Holds a linear axis's upright drive shaft. Datum: base centreline, seat plane z = 0, housing's front x = 0.

- Base: channel ±29.5, 40 deep; lips ±60. M6 threads x 8, 106, y ±52; 6 mm pins x 58, y ±52, round at −52 and diamond at +52.
- Shaft: x 48.25, y −4. Bearing 35 × 11, top at z −26; bearing 40 × 12, z 6 to 18. Pulley between them, 38 across. End play 0.2. It drops in assembled.
- Belt: 1,600 N towards −x, z −10.
- Gearhead mount: foot at z 25, spigot 40 holding the upper bearing; four M5 on a 76 circle about the shaft, at 0, 90, 180 and 270° from +x.
- Motor cover: inside 118 wide, corners R4; M4 from both sides at x 30, 86, z 32.5.
- Front bracket: M5 at y ±20, z 11.5; takes a 6,500 N crash towards +x, z 36.5.
- Rear plate at x 114: M4 at (±16, −32.5), (±20, 15).
- Earth screw: x 84, y 37.5, reached from above.
- 600 a year.

The shaft must drop in with its pulley on. The upper seat is therefore a plain 40 mm bore through the 19 mm deck, and the 38 mm flange passes it. The lower bearing sits in a jaw that hangs from the deck by one web. Both seats are bored in one set-up, so they line up.

The belt's 1,600 N splits about evenly, 800 N a bearing. The 11.5 mm web takes that with little stress, 2 mm behind the pulley's flange. The lower seat is 11.2 mm deep and gives the end play.

The section is constant along 114 mm, so it is extruded in 6063-T6, sawn and machined. Two cheeks rise to z 39 and carry the motor cover's screws. They are cut back to 76 mm so as to clear the cover's corners.

A slot 15 mm wide opens the deck over the earth screw. The M6 heads sit in counterbores 8 mm deep, and 6.02 mm holes slip over the pins.

CAD program (build123d, mm):

```python
"""Drive housing, drawn in its place on the axis: the brief's datum lies at x = 1383, y = 0, z = 45."""

import math
from typing import NamedTuple
from build123d import *

SIDES = (-1, 1)
DOWN = (0, 0, -1)
FRONT = (-1, 0, 0)
REAR = (1, 0, 0)
FAR = (0, 1, 0)
HANGING = (Align.CENTER, Align.CENTER, Align.MAX)
PITCH = {2: 0.4, 3: 0.5, 4: 0.7, 5: 0.8, 6: 1.0}  # metric coarse threads
CORE = {2: 1.6, 3: 2.5, 4: 3.3, 5: 4.2, 6: 5.0}  # tap drills
CLEAR = {2: 2.4, 3: 3.4, 4: 4.5, 5: 5.5, 6: 6.6}  # clearance holes
COUNTERBORE = {4: 7.5, 5: 9.5, 6: 11}
LEAD_IN = 0.5
REAR_X = 1497
SEAT_Z = 45
FOOT_Y = 52  # screws and pins in the feet
DOWEL_D = 6
DOWEL_DEPTH = 9
BRACKET_X = 1375
REAR_SCREWS = [(s * y, z) for y, z in ((16, 12.5), (20, 60)) for s in SIDES]
END_THREAD = 9


def polar(r, angle):
    return r * math.cos(math.radians(angle)), r * math.sin(math.radians(angle))


BELT_PITCH = 5
BELT_LAND = 0.572
LOOP_TEETH = 575  # belt pitches round the drive pulley and the idler pulley


class Pulley(NamedTuple):
    teeth: int
    flange: float

    @property
    def pitch_r(self):
        return self.teeth * BELT_PITCH / (2 * math.pi)

    @property
    def outside(self):
        return 2 * (self.pitch_r - BELT_LAND)


DRIVE_PULLEY, IDLER_PULLEY = Pulley(21, 38), Pulley(24, 43)
WINDOW_Z0, WINDOW_Z1 = 19, 51  # the pulley's room
IDLER_X, SHAFT_Y = 50, -4
SHAFT_X = IDLER_X + (LOOP_TEETH - (DRIVE_PULLEY.teeth + IDLER_PULLEY.teeth) / 2) * BELT_PITCH / 2
END_BLOCK_W, FOOT_IN, FOOT_EDGE, WEB_Y0, WEB_Y1 = 117.5, 46, 2, 17, 28.5
BRACKET_T = 8
BRACKET_THREAD = 12
BRACKET_SCREWS = [(s * 20, 56.5) for s in SIDES]
TOWER_X0 = BRACKET_X + BRACKET_T
TOWER_L = 116
TOWER_W = 124
TOWER_X = TOWER_X0 + TOWER_L / 2
TOWER_SCREW_X = 28
TOWER_SCREW_Z = 77.5
DECK_Z, HOUSING_FLOOR_Z, CHEEK_Y, CHEEK_TOP, CHEEK_L = 70, 6, 50, 84, 76
HOUSING_SCREWS = [(x, s * FOOT_Y) for s in SIDES for x in (TOWER_X0 + 8, REAR_X - 8)]
HOUSING_SCREW_SINK = 8
HOUSING_DOWELS = [(TOWER_X, s * FOOT_Y) for s in SIDES]
DOWEL_SLIP = 0.02
EARTH_SCREW, EARTH_SLOT_W = (1467, 37.5), 15  # on a bare spot of the base, reached through a slot in the deck
LOW_BEARING, HIGH_BEARING = (15, 35, 11), (17, 40, 12)  # 6202 and 6203: the pulley passes through the upper seat
END_PLAY = 0.2
RING_CLEAR_D = 30
MOUNT_PCD = 76
MOUNT_THREAD = 12
MOUNT_SCREWS = [polar(MOUNT_PCD / 2, a) for a in (0, 90, 180, 270)]


def facing(way, points):
    """A place at each point whose z looks that way: out of a hole, or from a screw's shank to its head."""
    return [Plane(origin=p, z_dir=way).location for p in points]


def at_height(z, points, dx=0, dy=0):
    return [(x + dx, y + dy, z) for x, y in points]


def on_end(x, points):
    return [(x, y, z) for y, z in points]


def tapped(size, depth):
    """A blind thread at each place, drilled three pitches deeper."""
    Cylinder(size / 2, depth, align=HANGING, mode=Mode.SUBTRACT)
    Cylinder(CORE[size] / 2, depth + 3 * PITCH[size], align=HANGING, mode=Mode.SUBTRACT)


def drilled(d, depth):
    Cylinder(d / 2, depth, align=HANGING, mode=Mode.SUBTRACT)


def lead_in(d):
    Cone(d / 2, d / 2 + LEAD_IN, LEAD_IN, align=HANGING, mode=Mode.SUBTRACT)


def dowel_hole(d):
    drilled(d, DOWEL_DEPTH)
    drilled(DOWEL_D - 0.2, DOWEL_DEPTH + 2)
    lead_in(d)


def housing_section(stock=0):
    """The extrusion: a deck with two cheeks for the motor cover, and a jaw below for the lower bearing. Stock lies under the feet, on the deck and outside the cheeks."""
    side, sole, deck = END_BLOCK_W / 2, SEAT_Z - stock, DECK_Z + stock
    with BuildSketch() as section:
        Polygon((-side, CHEEK_TOP), (-side, SEAT_Z + FOOT_EDGE), (-side + FOOT_EDGE + stock, sole), (-FOOT_IN, sole), (-FOOT_IN, WINDOW_Z1),
                (WEB_Y0, WINDOW_Z1), (WEB_Y0, WINDOW_Z0), (-WEB_Y1, WINDOW_Z0), (-WEB_Y1, HOUSING_FLOOR_Z), (WEB_Y1, HOUSING_FLOOR_Z),
                (WEB_Y1, WINDOW_Z1), (FOOT_IN, WINDOW_Z1), (FOOT_IN, sole), (side - FOOT_EDGE - stock, sole), (side, SEAT_Z + FOOT_EDGE),
                (side, CHEEK_TOP), (CHEEK_Y, CHEEK_TOP), (CHEEK_Y, deck), (-CHEEK_Y, deck), (-CHEEK_Y, CHEEK_TOP), align=None)
        fillet([v for v in section.vertices() if abs(v.X) < FOOT_IN + 1 and abs(v.Y - sole) > 0.01], 1)
        chamfer(section.vertices().group_by(Axis.Y)[-1], 1)
        if stock:
            with Locations(*[(s * side, DECK_Z) for s in SIDES]):
                Rectangle(2 * stock, CHEEK_TOP - 1 - DECK_Z, align=(Align.CENTER, Align.MIN))
    return section.sketch


with BuildPart() as housing:
    extrude(Plane.YZ.offset(TOWER_X0) * housing_section(), amount=REAR_X - TOWER_X0, dir=REAR)
    with BuildSketch(Plane.XY.offset(DECK_Z)):  # the cheeks end short of the motor cover's corners
        with Locations((TOWER_X, 0)):
            Rectangle(TOWER_L, TOWER_W)
            Rectangle(CHEEK_L, TOWER_W, mode=Mode.SUBTRACT)
    extrude(amount=CHEEK_TOP - DECK_Z, mode=Mode.SUBTRACT)
    with BuildSketch(Plane.XY.offset(DECK_Z)):
        SlotCenterPoint((REAR_X, EARTH_SCREW[1]), EARTH_SCREW, EARTH_SLOT_W)
    extrude(amount=WINDOW_Z1 - DECK_Z, mode=Mode.SUBTRACT)
    with Locations((SHAFT_X, SHAFT_Y, DECK_Z)):
        drilled(HIGH_BEARING[1], DECK_Z - WINDOW_Z1)
        lead_in(HIGH_BEARING[1])
    with Locations((SHAFT_X, SHAFT_Y, WINDOW_Z0)):
        drilled(LOW_BEARING[1], LOW_BEARING[2] + END_PLAY)
        lead_in(LOW_BEARING[1])
        Hole(RING_CLEAR_D / 2)
    with Locations(*at_height(DECK_Z, MOUNT_SCREWS, SHAFT_X, SHAFT_Y)):
        tapped(5, MOUNT_THREAD)
    with Locations(*at_height(DECK_Z, HOUSING_SCREWS)):
        CounterBoreHole(CLEAR[6] / 2, COUNTERBORE[6] / 2, HOUSING_SCREW_SINK)
    with Locations(*facing(DOWN, at_height(SEAT_Z, HOUSING_DOWELS))):
        dowel_hole(DOWEL_D + DOWEL_SLIP)
    with Locations(*facing(FRONT, on_end(TOWER_X0, BRACKET_SCREWS))):
        tapped(5, BRACKET_THREAD)
    with Locations(*facing(REAR, on_end(REAR_X, REAR_SCREWS))):
        tapped(4, END_THREAD)
    with Locations(*facing(FAR, [(TOWER_X + e * TOWER_SCREW_X, 0, TOWER_SCREW_Z) for e in SIDES])):
        Hole(2)

result = housing.part
```
